Where two coils of different phases cross at the end of a servo motor's stator, this part stands between them and keeps up to 230 V apart, which the drive makes of 320 V pulses, in a winding that may reach 130 °C. The inner coil's outer face is a cylinder of 27.9 mm radius, the two coils face each other along about 15 mm of it, and they stand from 5.8 to 14.5 mm above the stack's end with little more than half a millimetre between them at the middle of the crossing. Both are later laced together and varnished, and with nine crossings at each end a year's production takes 54,000.

Enamel alone should not hold the voltage between phases, since the wires are pressed together when the heads are formed. A piece of 0.25 mm laminate, polyester film with aramid paper and entered as PET, fits the gap and leaves room for varnish on both sides.

I curve it hot to the inner coil's face, so that it stands by itself until the lacing is tied; a flat piece would push its corners out into the neighbours. It spans 34 degrees of that curve, about 16.5 mm, and so passes both ends of the crossing.

It is 9.7 mm high. The top is level with the coils, because anything higher would be crushed when the heads are pressed, and the foot reaches 1 mm below them, where the wires fan out toward their slots.

The model, in CadQuery:

```python
"""Phase separator. Stands between two crossing end turns, and reaches below them; z is the axis of its curve, and z = 0 is its foot, 4.8 mm above the stack's end."""

from math import atan2, cos, degrees, radians, sin
import cadquery as cq

POLES = 6
FILM_T = 0.25
VARNISH = 0.02
COIL_SPAN = 360 / POLES
TURN_OUTER_R, TURN_INNER_R, TURN_T = 29.8, 23.4, 3.7  # an end turn runs from the outer layer to the inner one
KNEE_TOP = 4.8
OVERHANG = 14.5
SEPARATOR_TURNS = (33, 68)  # along a coil: past both ends of its crossing with the next


def polar(r, angle):
    return r * cos(radians(angle)), r * sin(radians(angle))


def end_turn_r(angle):
    return TURN_OUTER_R + (TURN_INNER_R - TURN_OUTER_R) * angle / COIL_SPAN


END_TURN = cq.Edge.makeThreePointArc(*[cq.Vector(*polar(end_turn_r(a), a)) for a in (-2, COIL_SPAN / 2, COIL_SPAN + 2)])
END_TURN_R, END_TURN_CENTRE = END_TURN.radius(), END_TURN.arcCenter()


def beside_turn(angle, off):
    """The point that lies off outside an end turn's middle line, at that angle along the coil."""
    way = cq.Vector(*polar(1, angle))
    along = way.dot(END_TURN_CENTRE)
    return way * (along + ((END_TURN_R + off) ** 2 - END_TURN_CENTRE.Length ** 2 + along ** 2) ** 0.5)


def turn_angle(point):
    """The direction of a point as seen from the centre of the end turn's arc."""
    way = point - END_TURN_CENTRE
    return degrees(atan2(way.y, way.x))


SEPARATOR_R = END_TURN_R + TURN_T / 2 + VARNISH
SEPARATOR_H = OVERHANG - KNEE_TOP
SEPARATOR_FROM, SEPARATOR_TO = [turn_angle(beside_turn(a, TURN_T / 2)) for a in SEPARATOR_TURNS]

separator = (
    cq.Workplane("XZ")
    .moveTo(SEPARATOR_R, 0)
    .rect(FILM_T, SEPARATOR_H, centered=False)
    .revolve(SEPARATOR_TO - SEPARATOR_FROM, (0, 0, 0), (0, 1, 0))
)

result = separator
```
